The hood is the top of a sack gripper: it ties an upright air cylinder to two side plates 292 mm apart, which carry the jaws' hinges, and it keeps fingers out of the linkage inside. With the cylinder's mounting face as datum, the cylinder has a 75 mm square head, a 40 mm nose and four M8 threads on a 56 mm square; the hinges lie 140 mm below and 140 mm to each side, with jaw tubes 30 mm across, and on each tube two 8 mm thick levers with hubs of 24 mm radius turn 31 mm either side of the middle. It bears a 100 kg load and about 2 kN of cylinder force in a dusty store, and 300 are needed a year.

One sheet can be both mounting plate and guard. I cut it by laser from 3 mm S235 and fold it twice, so at 300 a year it needs no tooling of its own.

The top is 234 mm wide. The folds stiffen it on two sides and the welded side plates on the other two, while the cylinder's 75 mm head spreads the force. A 40.5 mm hole centres the nose, with four 9 mm holes round it for the M8 screws.

The skirts lean out by 18° and run 136 mm down the slope. They end about 4 mm from the jaw tubes, too little for a finger.

The levers' hubs are larger than the tubes and would strike the skirts there. Each gets a slit 14 mm deep and 11 mm wide, which leaves 1.5 mm on either side of the lever and clears hub and lever by nearly 2 mm at its top. It is no deeper because the hub fills only the lowest 11 mm: a slit of 23 mm would leave a hole of 11 by 12 mm above it and let a fingertip in to the moving lever.

The part in OpenSCAD (millimetres):

```openscad
// Hood.

$fn = 96;
eps = 0.01;

lug_t = 8;
grip_nose_d = 40;
grip_tie_pitch = 56;
hood_t = 3;
hood_bend_r = 4;
hood_half = 117;
hood_lean = 18;
hood_skirt = 136;  // the skirts come down to the jaw tubes and guard the linkage
hood_slit = [14, 11];  // depth and width, for the levers' hubs; much deeper, it would let a fingertip in above them
hood_depth = 292;
hood_hole = grip_nose_d + 0.5;
lever_y = 27;

// The lower end of the right skirt's outside, so far down along its slope.
function hood_end(down) = [hood_half + down * sin(hood_lean), -down * cos(hood_lean)];

// The right half of the hood's section, from the top to the skirt's end, so far in from the outside.
function hood_side(inset, steps = 24) =
    let (
        r = hood_bend_r + hood_t,
        turn = 90 - hood_lean,
        centre = [hood_half - r * tan(turn / 2), -r]
    )
    concat(
        [for (i = [0 : steps])
            let (a = 90 - turn * i / steps)
            centre + (r - inset) * [cos(a), sin(a)]],
        [hood_end(hood_skirt) - inset * [cos(hood_lean), sin(hood_lean)]]
    );

module hood_section() {
    outside = hood_side(0);
    inside = hood_side(hood_t);
    last = len(outside) - 1;
    polygon(concat(
        [for (i = [last : -1 : 0]) [-outside[i][0], outside[i][1]]],
        outside,
        [for (i = [last : -1 : 0]) inside[i]],
        [for (p = inside) [-p[0], p[1]]]
    ));
}

module hole(d) {
    translate([0, 0, -2 * hood_t])
        cylinder(d = d, h = 2 * hood_t + eps);
}

module hood() {
    difference() {
        rotate([90, 0, 0])
            linear_extrude(height = hood_depth, center = true)
                hood_section();

        hole(hood_hole);
        for (x = [-1, 1], y = [-1, 1])
            translate([x * grip_tie_pitch / 2, y * grip_tie_pitch / 2, 0])
                hole(9);

        end = hood_end(hood_skirt);
        for (side = [-1, 1], y = [-1, 1])
            translate([side * end[0], y * (lever_y + lug_t / 2), end[1]])
                rotate([0, -side * hood_lean, 0])
                    cube([4 * hood_t, hood_slit[1], 2 * hood_slit[0]], center = true);
    }
}

hood();
```
